The drive legs of our bowl feeder carry live ceramics at up to 250 V. They need a cover that keeps out oil and dust.

A leg's steel core is 65 mm wide, 100 mm long and 9.6 mm thick. Centred on each face are an insulating sheet, 71 × 54 × 0.2 mm, and on it a ceramic, 65 × 48 × 0.8 mm. The sheets alone give the creepage needed. Two leads are soldered to the middle of each ceramic, 5 mm apart, after your part is on; resin then seals them in.

Joints grip the last 20 mm of the core at each end. On one face the iron below rises from that line at 15°. The width may reach 78 mm. The core bends at about 130 Hz, its surface stretching by 0.037 %, and must stay free to do so. 0 to 40 °C; 1,200 a year.

Polyurethane is cast under vacuum round the finished core and ceramics. It reaches every edge without a joint, and is so much softer than steel that it hardly stiffens the leg.

The jacket measures 75 × 58 mm at its middle plane and covers the ceramics by 2 mm. It ends 1 mm short of the clamped joints. The insulating sheets are only 0.2 mm thick and stand 3 mm past the core's sides; the resin fills the space between them and supports them. About 1.8 mm of it lies outside their edges.

From the middle plane the sides taper by 2° each way, so the two mould halves come off. The outer edges are rounded by 1.5 mm.

Over the middle of each ceramic a well, 12 mm across, stays open for soldering. A collar 1.5 mm high surrounds it. That makes the well 3.5 mm deep instead of 2, so the sealing resin holds more of the leads' length.

CAD program (FreeCAD, mm):

```python
"""Bender jacket. Soft resin cast round core and ceramics, which insulates them and keeps out oil and dust; drawn about the bender's middle."""

import math
import FreeCAD as App
import Part
from FreeCAD import Vector

CLEAR = {3: 3.4, 4: 4.5, 8: 9, 12: 13}
CAST_DRAFT = 2
POCKET_DRAFT = 5
LEG_W = 65
LEG_CORNER = 2
CORE_L, CORE_T, REBATE = 100, 9.6, 2
LAP, BOLT_SPAN = 20, 34
PIEZO_W = LEG_W
PIEZO_L = 48
PIEZO_T = 0.8
PIEZO_CORNER = 1
INSULATOR_T, INSULATOR_RIM = 0.2, 3  # 3.2 of creepage from silver to steel, where 250 V asks 2.5 with no jacket at all (IEC 60664-1)
INSULATOR_W, INSULATOR_L = PIEZO_W + 2 * INSULATOR_RIM, PIEZO_L + 2 * INSULATOR_RIM
JACKET_T = 2
JACKET_EDGE = 1.5
LEAD_WELL_D = 12
LEAD_COLLAR_D = 17
LEAD_COLLAR_H = 1.5
JACKET_W, JACKET_L = INSULATOR_W + 2 * JACKET_T, INSULATOR_L + 2 * JACKET_T
JOINT_LOW = LAP / 2
JOINT_MID = CORE_L - LAP / 2


def tan(angle):
    return math.tan(math.radians(angle))


BOLT_XS = (-BOLT_SPAN / 2, BOLT_SPAN / 2)


def level(part, z):
    """The edges of a part that lie flat at the height z."""
    return [e for e in part.Edges if all(abs(v.Z - z) < 0.01 for v in e.Vertexes)]


def rounded_rectangle(width, length, corner, z=0):
    """A wire about the z axis, at the height z."""
    x, y = width / 2 - corner, length / 2 - corner
    up = Vector(0, 0, 1)
    return Part.Wire([
        Part.makeCircle(corner, Vector(x, y, z), up, 0, 90),
        Part.makeLine(Vector(x, y + corner, z), Vector(-x, y + corner, z)),
        Part.makeCircle(corner, Vector(-x, y, z), up, 90, 180),
        Part.makeLine(Vector(-x - corner, y, z), Vector(-x - corner, -y, z)),
        Part.makeCircle(corner, Vector(-x, -y, z), up, 180, 270),
        Part.makeLine(Vector(-x, -y - corner, z), Vector(x, -y - corner, z)),
        Part.makeCircle(corner, Vector(x, -y, z), up, 270, 360),
        Part.makeLine(Vector(x + corner, -y, z), Vector(x + corner, y, z)),
    ])


def bolted_plate(length, thickness, rows, hole):
    """A plate as wide as a leg, from y = 0 up, with a pair of holes in each row."""
    plate = Part.Face(rounded_rectangle(LEG_W, length, LEG_CORNER)).extrude(Vector(0, 0, thickness))
    plate = plate.translated(Vector(0, length / 2, 0))
    return plate.cut([Part.makeCylinder(hole / 2, thickness, Vector(x, y, 0)) for x in BOLT_XS for y in rows])


def make_bender_core():
    """The rebate at its top takes the leaf spring that continues the leg above the core."""
    core = bolted_plate(CORE_L, CORE_T, (JOINT_LOW, JOINT_MID), CLEAR[8])
    return core.cut(Part.makeBox(LEG_W, LAP, REBATE, Vector(-LEG_W / 2, CORE_L - LAP, 0)))


def piezo_blank():
    plate = Part.makeBox(PIEZO_W, PIEZO_L, PIEZO_T, Vector(-PIEZO_W / 2, -PIEZO_L / 2, 0))
    uprights = [e for e in plate.Edges if abs(e.CenterOfMass.z - PIEZO_T / 2) < 0.01]
    return plate.makeChamfer(PIEZO_CORNER, uprights)


def make_piezo_insulator():
    """Glass epoxy, bonded between a plate's live back electrode and the earthed core, with a wide rim all round the plate"""
    return Part.Face(rounded_rectangle(INSULATOR_W, INSULATOR_L, LEG_CORNER)).extrude(Vector(0, 0, INSULATOR_T))


def bender_layers():
    """Core, front insulator and front plate, about the bender's middle."""
    return [make_bender_core().translated(Vector(0, -CORE_L / 2, -CORE_T / 2)),
            make_piezo_insulator().translated(Vector(0, 0, CORE_T / 2)),
            piezo_blank().translated(Vector(0, 0, CORE_T / 2 + INSULATOR_T))]


def lead_well():
    """The room over a piezo plate's solder pads."""
    depth = JACKET_T + LEAD_COLLAR_H
    return Part.makeCone(LEAD_WELL_D / 2, LEAD_WELL_D / 2 + depth * tan(POCKET_DRAFT), depth)


ceramic, well, layers = CORE_T / 2 + INSULATOR_T + PIEZO_T, lead_well(), bender_layers()
top = ceramic + JACKET_T
inset = top * tan(CAST_DRAFT)
jacket = Part.makeLoft([
    rounded_rectangle(JACKET_W, JACKET_L, LEG_CORNER),
    rounded_rectangle(JACKET_W - 2 * inset, JACKET_L - 2 * inset, LEG_CORNER - inset, top),
], True, True)
jacket = jacket.makeFillet(JACKET_EDGE, level(jacket, top))
collar = Part.makeCone(LEAD_COLLAR_D / 2 + LEAD_COLLAR_H, LEAD_COLLAR_D / 2, LEAD_COLLAR_H, Vector(0, 0, top))
jacket = jacket.fuse(collar).removeSplitter()
jacket = jacket.cut([well.translated(Vector(0, 0, ceramic)), *layers])
jacket = jacket.fuse(jacket.mirror(Vector(0, 0, 0), Vector(0, 0, 1))).removeSplitter()

result = jacket
Part.show(result)
```
